This is the round cover that hides the fixing screws of a door lever. The fitter takes it off and puts it back by hand, with the lever still in place, and no fastening may show.

Heights are from the door face. The base below has an M48 x 1 external thread up to 4.5 mm, a deck of Ø46.8 at 7 mm, and a block whose corners reach r 20.5 at 9.9 mm. A bright trim ring stands in the middle: Ø33 with its face at 13 mm, and a foot of Ø34.6 whose top lies at 11.5 mm. The cover must hold that foot down. To come off, it has to pass over a grip that measures 23 x 14 mm at its head and about 13 x 21 mm further out.

Stay within 60 mm across and 15 mm high. It has to match satin nickel levers and take knocks indoors. We need 200,000 a year.

A smooth dome with no notch or screw has to be held by its own thread, so the inside is cut M48 x 1. About 3 mm of it engages, three turns, which is enough for hand tightening. The bore runs on to 7.3 mm as a free run-out for the tool.

Zinc die casting gives the shell cheaply at this volume and takes the same polish, nickel, brushing and lacquer as the levers. Mouth, bore and thread are turned after casting.

The opening is 33.6 mm: wide enough for the grip, yet it leaves only 0.3 mm round the trim ring. Its lip overlaps the ring's foot by nearly 0.5 mm and presses on it at 11.5 mm. For that clamping to work, the rim must not land on the door first, so it stops 0.3 mm short. Outside, the dome is 54 mm across and 13 mm high. Inside, a vault follows it and clears the deck and the block.

CAD program (CadQuery, mm):

```python
"""Cover."""

import math
import cadquery as cq

DRAFT = 1.5
COVER_D, COVER_H = 54, 13
DOME_R, DOME_Z, DOME_H = 15, 1.2, 11.9  # centre and height of the dome's ellipse
RIM_GAP = 0.3  # the rim stays off the door, so that the cover seats on the ring
OPENING_D = 33.6  # passes over the grip, so that the cover comes right off for fitting
MOUTH_D, MOUTH_Z = 52.2, 1.3  # the bright chamfer on the door side
THREAD_D = 48
BORE_Z, VAULT_R, LIP = 7.3, 23, 1.5  # inside of the cover
TURRET_Z = 10.4
RING_WALL = 1.1
EDGE_R = 0.3  # rounds the dome into the opening


def lean(depth):
    """How far a drafted wall leans over this depth."""
    return depth * math.tan(math.radians(DRAFT))


foot, lip = TURRET_Z + RING_WALL, OPENING_D / 2 + LIP
dome_w = COVER_D / 2 - DOME_R
draft = math.radians(DRAFT)

# centre of the edge round, which touches both the dome and the drafted wall
dome_end = math.pi / 2
for _ in range(20):
    normal = math.atan2(dome_w * math.sin(dome_end), DOME_H * math.cos(dome_end))
    edge_z = DOME_Z + DOME_H * math.sin(dome_end) - EDGE_R * math.sin(normal)
    edge_x = OPENING_D / 2 + lean(COVER_H - edge_z) + EDGE_R / math.cos(draft)
    dome_end = math.acos((edge_x + EDGE_R * math.cos(normal) - DOME_R) / dome_w)


def on_edge(angle):
    """Point of the edge round at this angle."""
    return edge_x + EDGE_R * math.cos(angle), edge_z + EDGE_R * math.sin(angle)


result = (
    cq.Workplane("XZ")
    .moveTo(MOUTH_D / 2, RIM_GAP)
    .lineTo(COVER_D / 2, RIM_GAP)
    .lineTo(COVER_D / 2, DOME_Z)
    .ellipseArc(dome_w, DOME_H, 0, math.degrees(dome_end))
    .threePointArc(on_edge((normal + math.pi + draft) / 2), on_edge(math.pi + draft))
    .lineTo(OPENING_D / 2 + lean(COVER_H - foot), foot)
    .lineTo(lip, foot)
    .radiusArc((VAULT_R, BORE_Z), 8)
    .lineTo(THREAD_D / 2, BORE_Z)
    .lineTo(THREAD_D / 2, MOUTH_Z)
    .close()
    .revolve(360, (0, 0, 0), (0, 1, 0))
)
```
